When a ball-shaped drone falls hard, the bars of its cage spring inward and would strike the soft cells of the battery that hangs above them; this part takes the blow instead. The pack is 60 x 30 x 24 mm and presses down with 40 N, and the bars, 4.2 mm wide, frame a five-sided opening whose sides begin 25 mm from the point under the pack's centre. A 15 mm strap round the middle of the pack must hold this part too, with no other fastening. Every gram counts, and 20 are made a year.

A shallow tray is enough, since the pack itself backs it up and the floor only has to spread the bar's edge. It is printed solid in ABS, floor down, with a 1.4 mm floor and 1.2 mm walls that rise 4 mm round the pack. The inside is 60.5 x 30.5 mm, so the pack drops in by hand.

To save weight the floor has a window of 28 x 16 mm. Its corners lie within 16 mm of the centre, while the bars begin at 25 mm, so in a flat fall no bar reaches the cells through it.

A 17 mm notch in the middle of each long side lets the 15 mm strap lie close against the pack. The notches also keep the tray from sliding lengthwise out of the strap.

The part in FreeCAD (millimetres):

```python
"""Battery guard. A shallow tray under the pack, whose underside is z = 0. In a hard fall the cage's bars meet this and not the cells."""

import FreeCAD as App
import Part
from FreeCAD import Vector

BATTERY = (60, 30, 24)
BATTERY_PLAY = 0.5
STRAP_SLOT = (17, 2.6)
GUARD_FLOOR, GUARD_WALL, GUARD_H, GUARD_WINDOW = 1.4, 1.2, 4, (28, 16)


def rounded_box(length, width, height, radius, z):
    """A box centred on the z axis, from z upwards, with its upright edges rounded."""
    box = Part.makeBox(length, width, height, Vector(-length / 2, -width / 2, z))
    upright = [e for e in box.Edges if e.BoundBox.ZLength > height / 2]
    return box.makeFillet(radius, upright)


length, width = BATTERY[0] + BATTERY_PLAY, BATTERY[1] + BATTERY_PLAY
full_height = GUARD_FLOOR + GUARD_H
guard = rounded_box(length + 2 * GUARD_WALL, width + 2 * GUARD_WALL, full_height, 2 + GUARD_WALL, -GUARD_FLOOR)
guard = guard.cut(rounded_box(*GUARD_WINDOW, full_height, 3, -GUARD_FLOOR))
guard = guard.cut(rounded_box(length, width, GUARD_H, 2, 0))
for side in (-1, 1):  # the strap lies in these notches
    y = side * (BATTERY[1] + STRAP_SLOT[1]) / 2
    corner = Vector(-STRAP_SLOT[0] / 2, y - STRAP_SLOT[1] / 2, -GUARD_H)
    guard = guard.cut(Part.makeBox(*STRAP_SLOT, 2 * GUARD_H, corner))

result = guard.removeSplitter()
Part.show(result)
```
